- This piece bolts an electric motor to its machine and holds the front bearing. Datum: mounting face, z into the motor.
- Machine: 110 mm pilot bore, j6 fit; four M8 bolts at radius 65 on the diagonals. The lathe holds a 23 µm band at this diameter.
- Shaft: shoulder at z = 0, against which a hub up to 80 mm wide may seat.
- Ball bearing 25 × 52 × 15 at z = 7 to 22. A clamp plate lies on its rear face and must bend by 0.2 mm to grip it; its four M3 screws sit at radius 29.5, from 22.5° in steps of 90°.
- An optional lip seal 25 × 40 × 5 goes ahead of the bearing and of the shaft's circlip, which lies at z = 5.8 to 7.
- Housing: end face at z = 11, bore 104 mm, M5 threads at radius 58.5, from 60° in steps of 90°. The joint must keep out water jets.
- Load: 884 N radial and 121 N axial at the bearing; 15 N m.
- Yearly need: 5,000.

Ribs, bosses and pockets cost nothing extra in a die, so at 5,000 a year the flange is die-cast in A380 and then turned, drilled and tapped. Pockets from the rear leave a web about 3 mm thick, and eight ribs tie the bearing boss to the rim.

The pilot is turned to +13/−10 µm. That suits the lathe's 23 µm band, but misses j6, which is +13/−9 µm, by 1 µm at the lower limit. The limits must become those of j6, with every pilot gauged and any outside them rejected. Inside it a 90 mm dish lies 0.5 mm behind the shaft's shoulder, so a wide hub runs clear.

The bearing seat is 5 to 24 µm under 52 mm, a close fit when cold. The aluminium outgrows the steel ring by about 0.5 µm per kelvin, so 50 K of warming frees even the tightest seat, and the clamp plate alone then keeps the ring from turning. The seat's boss ends at z = 21.8, so the ring stands 0.2 mm proud and the clamp plate bends as asked. A 40 mm seat ahead of it takes the lip seal.

The spigot carries an O-ring groove 2 mm wide. The M5 heads sink 5.5 mm, below the mounting face.

The part in FreeCAD (millimetres):

```python
"""Front flange."""

import FreeCAD as App
import Part
from FreeCAD import Vector
from math import asin, cos, degrees, radians, sin, tan

FRAME = 115
HALF = FRAME / 2
SCREW_R, SCREW_ANGLE = 58.5, 60  # M5 screws of the flange
SCREW_CLEAR = 5.5
SCREW_SINK_D = 10
SCREW_SINK = 5.5
SPIGOT_L, SPIGOT_WALL, SPIGOT_PLAY = 5, 3, 0.04
GROOVE_W = 2
GROOVE_DEPTH = 1.15
GROOVE_LAND = 1.5
LEAD_IN = 0.5
STOCK = 0.6  # on the machined faces of the die castings
DRAFT_OUT, DRAFT_IN, DRAFT_POCKET = 1.5, 3, 3.5  # the sides of the castings lean
CAST_R, RIB_W = 1.5, 2.5
FLANGE_T, FLANGE_D = 11, 155
PILOT_D, PILOT_H, DISH_D = 110, 3, 90
DISH_Z = 0.5  # the dish's floor lies behind the shaft's shoulder, so that a wide hub runs clear
MOUNT_PCD, MOUNT_D = 130, 9
SEAL_D = 40  # seat for an optional lip seal 25 x 40 x 5, ahead of the circlip
FLANGE_WEB, FLANGE_BOSS_D, FLANGE_RIB_TOP = 3, 61, 14
FLANGE_CORINGS = [(54.5, 3, 9, 53), (54.5, 3, 67, 81), (57.5, 7.4, 27.5, 33), (64.5, 4.4, 36, 36.5), (64.5, 4.4, 53.5, 54)]  # pockets in the heavy corners: radius, width, from and to angle
FRONT_OD = 52
FRONT_W = 15
FRONT_Z = 7
FRONT_END = FRONT_Z + FRONT_W
FRONT_GRIP = 0.01
RETAINER_R = 29.5
RETAINER_SCREW_D, RETAINER_BOSS_D, RETAINER_THREAD, RETAINER_DRILLED = 3, 6.5, 8.5, 10.5
RETAINER_NIP = 0.2  # the outer ring stands proud of its boss: the retainer dishes by this and clamps it with about 5 kN, hot or cold
FLANGE_BOSS_END = FRONT_END - RETAINER_NIP
FRONT_SEAT_D = 104
TAP_DRILL = {3: 2.5, 4: 3.3, 5: 4.2, 6: 5}
ORIGIN, Z_AXIS = Vector(0, 0, 0), Vector(0, 0, 1)


def polar(r, angle):
    return r * cos(radians(angle)), r * sin(radians(angle))


RETAINER_SCREWS = [polar(RETAINER_R, 22.5 + 90 * k) for k in range(4)]  # on every second rib
BODY_SCREWS = [polar(SCREW_R, SCREW_ANGLE + 90 * k) for k in range(4)]
MOUNT_HOLES = [polar(MOUNT_PCD / 2, 45 + 90 * k) for k in range(4)]


def section(*corners):
    """A closed section through (u, v) corners; a third number rounds that corner."""
    points = [Vector(c[0], 0, c[1]) for c in corners]
    path = []
    for i, c in enumerate(corners):
        p = points[i]
        if len(c) == 3:
            back = (points[i - 1] - p).normalize()
            ahead = (points[(i + 1) % len(points)] - p).normalize()
            half = back.getAngle(ahead) / 2
            middle = (back + ahead).normalize()
            setback = c[2] / tan(half)
            path.append((p + back * setback, p + middle * (c[2] / sin(half) - c[2]), p + ahead * setback))
        else:
            path.append((p,))
    edges = []
    for i, step in enumerate(path):
        if len(step) == 3:
            edges.append(Part.Arc(*step).toShape())
        edges.append(Part.makeLine(step[-1], path[(i + 1) % len(path)][0]))
    return Part.Face(Part.Wire(edges))


def turn(face):
    """A full turn of a section about the z axis."""
    return face.revolve(ORIGIN, Z_AXIS, 360)


def lean(depth, draft):
    return depth * tan(radians(draft))


def tapped_hole(size, thread, drilled):
    """A blind tapped hole with its drill point, from z = 0 downward."""
    core = TAP_DRILL[size] / 2
    return turn(section((0, 0), (size / 2, 0), (size / 2, -thread), (core, -thread), (core, -drilled), (0, -drilled - lean(core, 20))))


def spigot_outline(seat_d, root, way):
    """A turned spigot from its root to its tip, with the O-ring's groove and a lead-in."""
    r, floor = (seat_d - SPIGOT_PLAY) / 2, seat_d / 2 - GROOVE_DEPTH
    steps = [(r, 0), (r, GROOVE_LAND), (floor, GROOVE_LAND), (floor, GROOVE_LAND + GROOVE_W), (r, GROOVE_LAND + GROOVE_W), (r, SPIGOT_L - LEAD_IN), (r - LEAD_IN, SPIGOT_L)]
    return [(u, root + way * v) for u, v in steps]


def arc(centre, r, start, end, z):
    """A level arc between two angles."""
    points = []
    for angle in (start, (start + end) / 2, end):
        x, y = polar(r, angle)
        points.append(Vector(centre[0] + x, centre[1] + y, z))
    return Part.Arc(*points).toShape()


def cored_pocket(outline, mouth, floor, radius):
    """A drafted pocket with a rounded floor; outline(inset, z) draws its wire."""
    inset = lean(mouth - floor, DRAFT_POCKET)
    pocket = Part.makeLoft([outline(0, mouth), outline(inset, floor)], True, True)
    edges = [e for e in pocket.Edges if all(abs(v.Z - floor) < 1e-4 for v in e.Vertexes)]
    return pocket.makeFillet(radius, edges)


def coring(radius, width, start, end, mouth, floor):
    """A pocket along an arc."""
    def outline(inset, z):
        r = width / 2 - inset
        return Part.Wire([
            arc((0, 0), radius + r, start, end, z),
            arc(polar(radius, end), r, end, end + 180, z),
            arc((0, 0), radius - r, end, start, z),
            arc(polar(radius, start), r, start + 180, start + 360, z),
        ])
    return cored_pocket(outline, mouth, floor, 0.7)


def bay(inner, outer, ribs, mouth, floor):
    """The pocket between two of a wheel's ribs, the first of which lies on +x."""
    pitch, corner = 360 / ribs, 2 * CAST_R
    # Centres of the corner rounds, by radius and angle from the nearer rib
    far, near = outer - corner, inner + corner
    far_angle = degrees(asin((RIB_W / 2 + corner) / far))
    near_angle = degrees(asin((RIB_W / 2 + corner) / near))

    def outline(inset, z):
        r = corner - inset
        outside = [
            arc(polar(far, far_angle), r, -90, far_angle, z),
            arc((0, 0), outer - inset, far_angle, pitch - far_angle, z),
            arc(polar(far, pitch - far_angle), r, pitch - far_angle, pitch + 90, z),
        ]
        inside = [
            arc(polar(near, pitch - near_angle), r, pitch + 90, pitch - near_angle + 180, z),
            arc((0, 0), inner + inset, pitch - near_angle, near_angle, z),
            arc(polar(near, near_angle), r, near_angle + 180, 270, z),
        ]
        down = Part.makeLine(outside[-1].Vertexes[-1].Point, inside[0].Vertexes[0].Point)
        up = Part.makeLine(inside[-1].Vertexes[-1].Point, outside[0].Vertexes[0].Point)
        return Part.Wire(outside + [down] + inside + [up])
    return cored_pocket(outline, mouth, floor, CAST_R)


def square(half, z):
    return Part.makePolygon([Vector(x * half, y * half, z) for x, y in ((-1, -1), (1, -1), (1, 1), (-1, 1), (-1, -1))])


def flange_casting():
    parting, tip, end = FLANGE_T + STOCK, FLANGE_T + SPIGOT_L + STOCK, FLANGE_BOSS_END + STOCK
    pilot, dish, spigot, seat, seal = PILOT_D / 2 + STOCK, DISH_D / 2 - STOCK, FRONT_SEAT_D / 2 + STOCK, FRONT_OD / 2 - STOCK / 2, SEAL_D / 2 - STOCK
    wall, boss = FRONT_SEAT_D / 2 - SPIGOT_WALL, FLANGE_BOSS_D / 2
    inner, outer = boss + lean(end - FLANGE_RIB_TOP, DRAFT_IN), wall - lean(tip - FLANGE_RIB_TOP, DRAFT_IN)
    casting = turn(section((seal, DISH_Z - STOCK), (dish - lean(PILOT_H, 6), DISH_Z - STOCK, 0.8), (dish, -PILOT_H - STOCK), (pilot, -PILOT_H - STOCK), (pilot + lean(PILOT_H, DRAFT_IN), -STOCK, 0.6),
                           (HALF - 1, -STOCK), (HALF - 1, parting), (spigot + lean(SPIGOT_L, DRAFT_IN), parting), (spigot, tip), (wall, tip),
                           (outer, FLANGE_RIB_TOP), (inner, FLANGE_RIB_TOP), (boss, end), (seat, end),
                           (seat - lean(FLANGE_BOSS_END - FRONT_Z, 2), FRONT_Z + STOCK, 0.8), (seal + lean(FRONT_Z, DRAFT_IN), FRONT_Z + STOCK)))
    plate = Part.makeLoft([square(HALF - lean(parting + STOCK, DRAFT_OUT), -STOCK), square(HALF, parting)], True, True)
    corners = turn(section((HALF - 2, -STOCK), (FLANGE_D / 2 - lean(parting + STOCK, DRAFT_OUT), -STOCK), (FLANGE_D / 2, parting), (HALF - 2, parting)))
    casting = casting.fuse(plate.common(corners)).removeSplitter()

    pocket = bay(inner, outer, 8, FLANGE_RIB_TOP, DISH_Z + FLANGE_WEB)
    casting = casting.cut([pocket.rotated(ORIGIN, Z_AXIS, 22.5 + 45 * k) for k in range(8)])

    # Bosses for the bearing retainer's screws
    height = end - FLANGE_WEB
    root = RETAINER_BOSS_D / 2 + lean(height, DRAFT_IN - 0.5)
    bosses = [Part.makeCone(root, RETAINER_BOSS_D / 2, height, Vector(x, y, FLANGE_WEB)) for x, y in RETAINER_SCREWS]
    casting = casting.fuse(bosses).removeSplitter()

    pockets = [coring(*pocket, parting, FLANGE_WEB) for pocket in FLANGE_CORINGS]
    casting = casting.cut([p.rotated(ORIGIN, Z_AXIS, 90 * k) for k in range(4) for p in pockets])

    depth = parting + STOCK
    holes = []
    for places, diameter in ((MOUNT_HOLES, MOUNT_D), (BODY_SCREWS, SCREW_CLEAR)):
        r = (diameter - STOCK) / 2
        holes += [Part.makeCone(r - lean(depth, DRAFT_IN), r, depth, Vector(x, y, -STOCK)) for x, y in places]
    return casting.cut(holes)


out, pilot, dish, seal, seat = FLANGE_D, PILOT_D / 2, DISH_D / 2, SEAL_D / 2, (FRONT_OD - FRONT_GRIP) / 2
tip = FLANGE_T + SPIGOT_L
# Turned: mounting face, pilot, dish, seal seat, bearing seat and spigot
turned = turn(section((out, 0), (pilot, 0), (pilot, LEAD_IN - PILOT_H), (pilot - LEAD_IN, -PILOT_H), (dish + LEAD_IN, -PILOT_H), (dish, LEAD_IN - PILOT_H), (dish, DISH_Z, 0.2),
                      (seal + LEAD_IN, DISH_Z), (seal, DISH_Z + LEAD_IN), (seal, FRONT_Z), (seat, FRONT_Z),
                      (seat, FLANGE_BOSS_END - LEAD_IN), (seat + LEAD_IN, FLANGE_BOSS_END), (dish, FLANGE_BOSS_END), (dish, tip),
                      *spigot_outline(FRONT_SEAT_D, FLANGE_T, 1)[::-1], (out, FLANGE_T)))
flange = flange_casting().common(turned).removeSplitter()

holes = [Part.makeCylinder(MOUNT_D / 2, 40, Vector(x, y, -10)) for x, y in MOUNT_HOLES]
for x, y in BODY_SCREWS:
    holes.append(Part.makeCylinder(SCREW_CLEAR / 2, 40, Vector(x, y, -10)))
    holes.append(Part.makeCylinder(SCREW_SINK_D / 2, 2 * SCREW_SINK, Vector(x, y, -SCREW_SINK)))
tapped = tapped_hole(RETAINER_SCREW_D, RETAINER_THREAD, RETAINER_DRILLED)
holes += [tapped.translated(Vector(x, y, FLANGE_BOSS_END)) for x, y in RETAINER_SCREWS]

result = flange.cut(holes).removeSplitter()
Part.show(result)
```
